A worm turns both cranks of a gripper, one on each side of it. We need the toothed sector that sits in each crank, and one design must serve both sides.

The worm is hardened steel, right-hand, single start, module 0.8, with a pitch radius of 4.6 mm. Its axis passes 30.6 mm from the crank's pivot. The crank turns 47° in all. The sector lies in a slot 6.24 mm wide, which ends 6 mm beyond the pivot. A 5 mm pivot pin and a 3 mm pin, 10 mm from the pivot, join the two.

In the firmest grip the crank needs 13.4 Nm. The worm slides at up to 0.4 m/s in MoS2 grease and must hold the grip when it stands still. We build 2,000 grippers a year, with two sectors in each.

The pitch radius is 30.6 − 4.6 = 26 mm, which at module 0.8 means 65 teeth to a full turn. The crank's 47° use 8.5 of them. I cut 13, so that about two are left beyond the worm's middle at either end of travel.

The tooth force is 13.4 Nm / 26 mm = 515 N. Straight teeth would touch the worm at points. I hob the sector with a throat, so that its teeth wrap the worm and touch along lines. Phosphor bronze runs well on hardened steel; flank pressure is estimated at 390 MPa and is to be tested for wear.

The body is 6 mm thick, 0.12 mm clear of each cheek, and tapers to a hub of 5.5 mm radius that clears the slot's end. Both pins are pressed in.

For one design on both sides, the 3 mm hole sits a quarter tooth off the middle of the toothed arc. Turned over about the line through both holes, the sector then meshes with the worm's other side.

CAD program (CadQuery, mm):

```python
"""Worm sector. Part of a throated worm wheel, whose teeth wrap the worm and touch it along lines: 390 MPa on the flanks and 130 at the roots in the firmest grip"""

from math import acos, atan2, cos, degrees, hypot, pi, radians, sin, sqrt, tan
import cadquery as cq

PIN_GRIP = 0.02
THIN_PIN_GRIP = 0.01
CRANK_PIVOT = (30.6, 54.9)
EYE_R = 5.5
PIVOT_D = 5
WORM_MODULE, SECTOR_TEETH, SECTOR_COUNT, SECTOR_T, SECTOR_DOWEL_R, SECTOR_DOWEL_D = 0.8, 65, 13, 6, 10, 3
WORM_R = CRANK_PIVOT[0] - WORM_MODULE * SECTOR_TEETH / 2
WORM_LEAD = pi * WORM_MODULE
SECTOR_PITCH_R, THROAT_R = CRANK_PIVOT[0] - WORM_R, WORM_R - WORM_MODULE
SECTOR_R = SECTOR_PITCH_R + 2 * WORM_MODULE
SECTOR_FIRST = 180 + 2 * 360 / SECTOR_TEETH
SECTOR_MIDDLE = SECTOR_FIRST - (SECTOR_COUNT - 1) * 180 / SECTOR_TEETH
DOWEL_ANGLE = SECTOR_MIDDLE - 90 / SECTOR_TEETH  # a quarter tooth off, so that the sector, turned over, meshes on the worm's other side
BACKLASH = 0.06


def polar(radius, angle, centre=(0, 0)):
    return centre[0] + radius * cos(radians(angle)), centre[1] + radius * sin(radians(angle))


def worm_gap(radius):
    """Half the width of the worm's groove at a radius."""
    return WORM_LEAD / 4 + BACKLASH / 2 + (radius - WORM_R) * tan(radians(20))


def sector_blank(reach):
    half = SECTOR_COUNT * 180 / SECTOR_TEETH
    hub = half + degrees(acos(EYE_R / reach))
    return (
        cq.Workplane("XY")
        .moveTo(*polar(reach, SECTOR_MIDDLE - half))
        .threePointArc(polar(reach, SECTOR_MIDDLE), polar(reach, SECTOR_MIDDLE + half))
        .lineTo(*polar(EYE_R, SECTOR_MIDDLE + hub))
        .threePointArc(polar(EYE_R, SECTOR_MIDDLE + 180), polar(EYE_R, SECTOR_MIDDLE - hub))
        .close()
    )


def sector_flank(z, side):
    """The curve that the worm's thread rolls out on the sector, z off its middle plane, from the root outward."""
    rise, lean, points = WORM_LEAD / 2 / pi, tan(radians(20)), []
    deepest, shallowest = sqrt((WORM_R + 1.25 * WORM_MODULE) ** 2 - z ** 2), CRANK_PIVOT[0] - SECTOR_R - 0.1
    for k in range(3):
        reach = deepest + (shallowest - deepest) * k / 2
        radius, x = hypot(reach, z), CRANK_PIVOT[0] - reach
        thread_y = rise * atan2(z, reach) + side * (WORM_LEAD / 2 + BACKLASH - worm_gap(radius))
        contact_y = (SECTOR_PITCH_R - x) / (rise * z / radius ** 2 + side * lean * reach / radius)
        points.append(polar(hypot(x, contact_y), degrees(atan2(contact_y, x) - (contact_y - thread_y) / SECTOR_PITCH_R)))
    return points


def sector_holes():
    """For pivot pin and dowel. They are reamed through crank and sector together, in a jig that sets the teeth by the hole at the crank's far end, where the finger's link is hinged; the two then stay a pair."""
    return [((0, 0), PIVOT_D - PIN_GRIP), (polar(SECTOR_DOWEL_R, DOWEL_ANGLE), SECTOR_DOWEL_D - THIN_PIN_GRIP)]


sections = []
for z in [k * (SECTOR_T + 0.2) / 4 for k in range(-2, 3)]:
    left, right = sector_flank(z, 1), sector_flank(z, -1)
    sections.append(
        cq.Workplane("XY", origin=(0, 0, z))
        .moveTo(*right[0])
        .threePointArc(right[1], right[2])
        .lineTo(*left[2])
        .threePointArc(left[1], left[0])
        .close()
        .val()
    )
gap = cq.Workplane(obj=cq.Solid.makeLoft(sections))

throat = cq.Workplane("XZ").moveTo(CRANK_PIVOT[0], 0).circle(THROAT_R).revolve(360, (0, 0), (0, 1))
part = sector_blank(SECTOR_R).extrude(SECTOR_T / 2, both=True).cut(throat)
for k in range(SECTOR_COUNT + 1):
    part = part.cut(gap.rotate((0, 0, 0), (0, 0, 1), SECTOR_FIRST + (0.5 - k) * 360 / SECTOR_TEETH))
for point, d in sector_holes():
    part = part.cut(cq.Workplane("XY").moveTo(*point).circle(d / 2).extrude(SECTOR_T / 2, both=True))

result = part
```
